Two upright conductors, 10 mm apart, form the middle phase of a 1200 A switchboard bus; this is one of them, made 2,000 times a year for rooms of up to 40 °C, with 65 K of rise allowed. By height from the floor and depth behind the breakers' backs, branch straps are clamped by M6 carriage bolts 47.5 mm deep, five at 139.7 mm pitch down from 1642.2 and four at 104.8 mm down from 961.1; 16 mm bolt sleeves cross 84.5 mm deep at 589.5 and 1716.9, and a lug with two M12 bolts sits 69.5 mm deep at 1805.6 and 1850, its body starting at 1872. Slotted plates, with 0.4 mm of play on bare metal, steady it at 769, 943.5, 1106.5, 1293, 1432.5 and 1619; breaker exhaust blows past, earthed steel lies 139.5 mm deep, and fault peaks reach 143 kA with phases 89 mm apart.

Half of 1200 A in 6 × 70 mm of copper is 600 / 420 = 1.4 A/mm², a modest load for the permitted rise. The bar stands on edge, so air reaches its broad faces and the straps can be clamped against them.

A fault bends it over its thin way. The phase sees 0.2 × 143² / 89 = 46 N/mm, and each bar half of that. At the lower sleeve hole, 179.5 mm from the nearest plate, that makes 23 × 179.5² / 12 / 321 = 192 MPa. The twin bar, 16 mm away between centres, also pulls with 0.46 × 0.2 × 71.5² / 16 = 29 N/mm, where 0.46 allows for the flat sections. Straps and plates keep the two apart, so at the hole this pull spans only 57.3 mm and adds 25 MPa. The worst places are the plates at 1619 and 1106.5, each 116.6 mm from a strap: 23 × 186.5² / 12 / 420 = 159 MPa and 29 × 116.6² / 12 / 420 = 78 MPa make 237 MPa. Hard copper bar, which yields at 250 MPa or more, stands that with little to spare.

It is punched and parted from stock bar on the turret press. The strap holes are 6.5 mm square and hold the bolts' necks, so only the nut needs a tool. The sleeve holes are 16.5 mm, and the lug holes 14.3 mm at the NEMA pitch of 44.45.

The joints are silver plated. The rest is epoxy coated against the arc gas, at 0.12 mm a face, so that the bar still passes the plates' slots.

CAD program (FreeCAD, mm):

```python
"""B bus bar, from the middle of its front edge at the lower end, 560 above the floor and 34.5 behind the breakers' backs.
BAR_Y, STRAP_BOLT_Y and CLAMP_Y count from the cabinet's front, which lies 120.5 before those backs."""

import FreeCAD as App
import Part
from FreeCAD import Vector

UNIT = 1.375 * 25.4  # mounting unit X
ROWS_TOP, ROW_UNITS = 1712, 32
ROWS_BOTTOM = ROWS_TOP - ROW_UNITS * UNIT
CROSS_Z = (ROWS_BOTTOM - UNIT, ROWS_TOP + UNIT)
BAR_T, BAR_W, BAR_Y, BAR_Z = 6, 70, 155, (560, 1870)  # the main lugs leave 413 to the roof; cables of 500 kcmil need 406 to bend
STRAP_BOLT_Y = 168
SQUARE = 6.5
SPACER_BORE = 16.5
CLAMP_Y = 205
CLAMP_Z = (CROSS_Z[0] + 30, CROSS_Z[1] - 30)
NEMA_D, NEMA_PITCH, NEMA_END = 14.3, 44.45, 20  # NEMA two-hole pad
LUG_BOLT_Z = (BAR_Z[1] - NEMA_END, BAR_Z[1] - NEMA_END - NEMA_PITCH)

# units: row height in mounting units
LARGE = {"rows": 5, "units": 4}
SMALL = {"rows": 4, "units": 3}
FRAMES = (LARGE, SMALL)

# phase B is tapped at the middle of each row
TAPS = []
row_top = ROWS_TOP
for f in FRAMES:
    for _ in range(f["rows"]):
        TAPS.append(row_top - f["units"] * UNIT / 2)
        row_top -= f["units"] * UNIT


def span(pair):
    return pair[1] - pair[0]


def square_hole(y, z):
    return Part.makeBox(2 * BAR_T, SQUARE, SQUARE, Vector(-BAR_T, y - SQUARE / 2, z - SQUARE / 2))


def round_hole(y, z, d):
    return Part.makeCylinder(d / 2, 2 * BAR_T, Vector(-BAR_T, y, z), Vector(1, 0, 0))


bar = Part.makeBox(BAR_T, BAR_W, span(BAR_Z), Vector(-BAR_T / 2, 0, 0))
holes = [square_hole(STRAP_BOLT_Y - BAR_Y, z - BAR_Z[0]) for z in TAPS]
holes += [round_hole(CLAMP_Y - BAR_Y, z - BAR_Z[0], SPACER_BORE) for z in CLAMP_Z]
holes += [round_hole(BAR_W / 2, z - BAR_Z[0], NEMA_D) for z in LUG_BOLT_Z]

result = bar.cut(holes)
Part.show(result)
```
